- Fixed half of a manipulator's hand swivel; the arm hangs on a journal below.
- Datum: swivel axis, lower face; x away from the mount.
- Mount: a face at x = −17 with a 12 mm groove centred at z = 16; behind it, two M3 threads 18 apart.
- Journal: 8 mm, in two bearings 16 x 5, at z = 0 and 20, drawn together by 100 to 140 N. Springs, washer and screw head above them: 16 across, 5.5 high, under a cap with a 17 mm skirt.
- Detent: a ball at x = −12.5, under a coil spring 6.6 across and 23 long. Between them a leaf, 6 wide on a 12.5 radius, top at z = 1.84, held by M2.5 screws at ±70 degrees; its rear lifts 1.4.
- Stop plate below, on 3 mm pins at ±95 degrees, same radius.
- Load: 1.1 N m across the axis. 500 a year.

The two bearings need seats in line, so I bore both in one block of 6061, one from each end. The 13 mm bore between them leaves shoulders against which the preload draws the outer rings. At 20 mm apart, 1.1 N m puts 55 N on each, well within the preload.

The body is 33 across and 32 high, with a flat and an 11.9 mm tongue toward the mount. Two M3 screws pass right through at half height, between the bearing seats. Their heads sit deep in the front. Only 0.8 mm is left between these holes and the bore, which is acceptable because neither surface carries load there.

The leaf lies in a curved recess 1.84 deep, and 1.4 deeper at the rear, where it lifts. The spring's blind bore ends level with the upper bearing. A 17 mm recess on top takes springs, washer and cap.

The part in CadQuery (millimetres):

```python
"""Upper joint."""

from math import cos, radians, sin, sqrt
import cadquery as cq


def polar(radius, angle):
    return radius * cos(radians(angle)), radius * sin(radians(angle))


PITCH = {2: 0.4, 2.5: 0.45, 3: 0.5, 4: 0.7, 5: 0.8, 6: 1, 8: 1.25, 14: 2}  # ISO metric coarse
CLEAR = {2: 2.4, 2.5: 2.9, 3: 3.4, 4: 4.5, 5: 5.5, 6: 6.6}  # ISO 273 medium
BEARINGS = {"684": (4, 9, 4, 5.6, 6), "688": (8, 16, 5, 10.6, 11), "608": (8, 22, 7, 12.9, 13.3)}  # bore, outside, width, where the two rings part
EASY = 0.03  # a reamed hole over a pin that turns or is bonded
SLIDER_PITCH = 18
TONGUE_W = 11.9
TONGUE_H = 1.5
SWIVEL_D = 33
SWIVEL_STAND = 17
UPPER_H = 32
SWIVEL_GRIP = 8
TABLE_T = 3.3
TABLE_GAP = 0.2
STOP_T = 2
CAP_SEAT = 17
PIVOT_APART = 20
PIVOT_ROOM = 13
TRACK_R = 12.5
PIN_D = 3
STOP_PIN_L = 12
STOP_DOWELS = [polar(12.5, a) for a in (-95, 95)]
DETENT_BALL = 6
DETENT_MOUTH = 4.6
DETENT_BORE = 6.8
DETENT_FITTED = 23
LEAF_T = 0.3
LEAF_W = 6
LEAF_EYE = 4.8
LEAF_START = 70
LEAF_FREE = 120
LEAF_LIFT = 1.4
SWIVEL_SEAT = TABLE_T + TABLE_GAP + STOP_T
UPPER_FLOOR = PIVOT_APART + BEARINGS["688"][2]
PIN_SEAT = PIN_D + EASY
DETENT_Z = TABLE_T + DETENT_BALL / 2 / sin(radians(45)) - DETENT_MOUTH / 2
LEAF_Z = DETENT_Z + sqrt(DETENT_BALL**2 - LEAF_EYE**2) / 2
LEAF_SEAT = round(LEAF_Z + LEAF_T - SWIVEL_SEAT, 2)
LEAF_SCREWS = [polar(TRACK_R, s * LEAF_START) for s in (-1, 1)]


def spun(profile):
    """A solid of revolution about z through (r, z)."""
    return cq.Workplane("XZ").polyline(profile).close().revolve(360, (0, 0), (0, 1))


def bore(d, depth, z=0):
    return cq.Workplane("XY", origin=(0, 0, z)).circle(d / 2).extrude(depth)


def tapped(d, depth):
    """Blind threads: the tap drill goes three pitches further."""
    pitch = PITCH[d]
    core, end = (d - pitch) / 2, depth + 3 * pitch
    return spun([(0, 0), (d / 2, 0), (d / 2, depth), (core, depth), (core, end), (0, end + 0.36 * core)])


def leaf_band(start, by, height):
    """An arc over the ball's track, from that angle round to its mirror image."""
    half = LEAF_W / 2 + by
    inner, outer = TRACK_R - half, TRACK_R + half
    x, y = polar(TRACK_R, start)
    dx, dy = polar(half, start - 90)
    tip = (x + dx, y + dy)
    return (
        cq.Workplane("XY")
        .moveTo(*polar(outer, start))
        .threePointArc((-outer, 0), polar(outer, -start))
        .threePointArc((tip[0], -tip[1]), polar(inner, -start))
        .threePointArc((-inner, 0), polar(inner, start))
        .threePointArc(tip, polar(outer, start))
        .close()
        .extrude(height)
    )


r, (_, race, wide, *_) = SWIVEL_D / 2, BEARINGS["688"]

joint = (
    cq.Workplane("XY")
    .moveTo(0, -r)
    .threePointArc((r, 0), (0, r))
    .lineTo(-SWIVEL_STAND, r)
    .lineTo(-SWIVEL_STAND, -r)
    .close()
    .extrude(UPPER_H)
)
tongue = cq.Workplane("YZ", origin=(-SWIVEL_STAND, 0, UPPER_H / 2)).rect(SWIVEL_D, TONGUE_W).extrude(-TONGUE_H)
joint = joint.union(tongue)

joint = (
    joint.cut(bore(PIVOT_ROOM, UPPER_H))
    .cut(bore(race, wide))
    .cut(bore(race, wide, PIVOT_APART))
    .cut(bore(CAP_SEAT, UPPER_H - UPPER_FLOOR, UPPER_FLOOR))
)

joint = (
    joint.copyWorkplane(cq.Workplane("YZ", origin=(r, 0, UPPER_H / 2)))
    .pushPoints([(-SLIDER_PITCH / 2, 0), (SLIDER_PITCH / 2, 0)])
    .cboreHole(CLEAR[3], 6, r - SWIVEL_GRIP, 40)
)

joint = joint.cut(leaf_band(LEAF_START, 0.2, LEAF_SEAT))
joint = joint.cut(leaf_band(LEAF_FREE, 0.2, LEAF_SEAT + LEAF_LIFT))
joint = joint.cut(bore(DETENT_BORE, LEAF_SEAT + DETENT_FITTED).translate((-TRACK_R, 0, 0)))

screw_hole = tapped(2.5, 7)
for x, y in LEAF_SCREWS:
    joint = joint.cut(screw_hole.translate((x, y, LEAF_SEAT)))

dowel_hole = spun([(0, 0), (PIN_SEAT / 2, 0), (PIN_SEAT / 2, STOP_PIN_L), (0, STOP_PIN_L + 0.18 * PIN_SEAT)])
for x, y in STOP_DOWELS:
    joint = joint.cut(dowel_hole.translate((x, y, 0)))

result = joint
```
